In an air chuck, this part separates the front cylinder chamber, at up to 7 bar, from the greased space of the jaw drive. It sits on the cylinder's floor, which is the datum. The cylinder is 130 mm in bore and its floor has a 76 mm opening. A stem of 44.95 mm slides 11.5 mm through the part. Behind the floor, the piston's hub (46 to 60 mm across) must stop at 6 mm with up to 9 kN. In front, the drive comes back to 8.5 mm. A grease channel in the wall of the opening, from 4.2 to 6.2 mm in front of the floor, must be closed on its inner side. Air enters by one 6 mm hole in the floor at 52.5 mm radius. The floor also has six evenly spaced M5 threads, 11 mm deep, at the same radius, and the air hole lies midway between two of them. Production is 300 a year.

The cover is a disc with a spigot, in C45. Spigot, bore and both grooves are turned in one chucking, so the two seals run true; facing and drilling follow.

The disc is 128 mm across and 6 mm thick, which puts the piston's stop where it is wanted and passes its 9 kN to the floor. The spigot is 75.95 mm across and 8 mm long. It covers the grease channel and ends 0.5 mm short of the drive. Its 1.78 mm O-ring lies behind the channel, so it parts grease from air. A 3 mm O-ring in the 45 mm bore seals the stem, and a lead-in at the front lets the stem enter.

Six countersunk M5 screws hold the cover, with heads 0.2 mm under the face, clear of the piston. Between them are six 5.5 mm air holes at 52.5 mm radius. One always meets the air hole, whichever of the six positions the fitter uses.

The model, in CadQuery:

```python
"""Seal cover. z = 0 is its rear face, where the piston stops; z runs forward, and the cylinder's floor is at z = 6."""

import cadquery as cq

EDGE = 0.5
LEAD_LONG, LEAD_DEEP = 1.2, 0.5              # lead-in that an O-ring passes
FIT = 0.05
CLEARANCE = {3: 3.4, 4: 4.5, 5: 5.5, 8: 9, 10: 11}
SUNK_HEAD = {3: 6, 5: 11.2, 6: 12}                                   # M3 and M6: JIS B 1111; M5: ISO 10642
GLAND = {1.5: (1.2, 2), 1.78: (1.4, 2.4), 2: (1.6, 2.7), 3: (2.5, 4)}   # O-ring cord: depth and width of its groove
INNER_M = 5
STEM_D = 45
LID_D = 128
LID_T = 6
LID_SPIGOT = 8
LID_SCREW_R = 52.5
LID_SEAL = 8.6
WEDGE_D = 76
RISER_R = 52.5


def turned(outside, inside):
    """Revolves an outside and a bore, both as (radius, height) from rear to front."""
    points = [*outside, *reversed(inside)]
    return cq.Workplane("XZ").polyline(points).close().revolve(360, (0, 0, 0), (0, 1, 0))


def groove(face_d, root_d, z, width):
    z0, z1 = z - width / 2, z + width / 2
    return turned([(face_d / 2, z0), (face_d / 2, z1)], [(root_d / 2, z0), (root_d / 2, z1)])


def shaft_gland(bore_d, cord, z):
    return bore_d, bore_d - 2 * GLAND[cord][0], z, GLAND[cord][1]


def bore_gland(bore_d, cord, z):
    return bore_d, bore_d + 2 * GLAND[cord][0], z, GLAND[cord][1]


WEDGE_R, LID_H = (WEDGE_D - FIT) / 2, LID_T + LID_SPIGOT
LID_OUTSIDE = [(LID_D / 2 - EDGE, 0), (LID_D / 2, EDGE), (LID_D / 2, LID_T - EDGE), (LID_D / 2 - EDGE, LID_T),
               (WEDGE_R, LID_T), (WEDGE_R, LID_H - EDGE), (WEDGE_R - EDGE, LID_H)]
LID_INSIDE = [(STEM_D / 2 + EDGE, 0), (STEM_D / 2, EDGE), (STEM_D / 2, LID_H - LEAD_LONG), (STEM_D / 2 + LEAD_DEEP, LID_H)]
LID_STEM_SEAL = LID_H / 2
LID_GLANDS = shaft_gland(WEDGE_D, 1.78, LID_SEAL), bore_gland(STEM_D, 3, LID_STEM_SEAL)
LID_SUNK = 0.2                                                       # screw heads lie under its face

REAR = cq.Plane(origin=(0, 0, 0), xDir=(1, 0, 0), normal=(0, 0, -1))

lid = turned(LID_OUTSIDE, LID_INSIDE)
for each in LID_GLANDS:
    lid = lid.cut(groove(*each))

lid = (
    lid.copyWorkplane(cq.Workplane(REAR))
    .polarArray(LID_SCREW_R, 30, 360, 6)
    .cskHole(CLEARANCE[INNER_M], SUNK_HEAD[INNER_M] + 2 * LID_SUNK, 90)
)

# an air hole between each two screws, so that one meets the floor's air hole however the cover is fitted
lid = (
    lid.copyWorkplane(cq.Workplane("XY", origin=(0, 0, LID_T)))
    .polarArray(RISER_R, 0, 360, 6)
    .hole(CLEARANCE[INNER_M])
)

result = lid
```
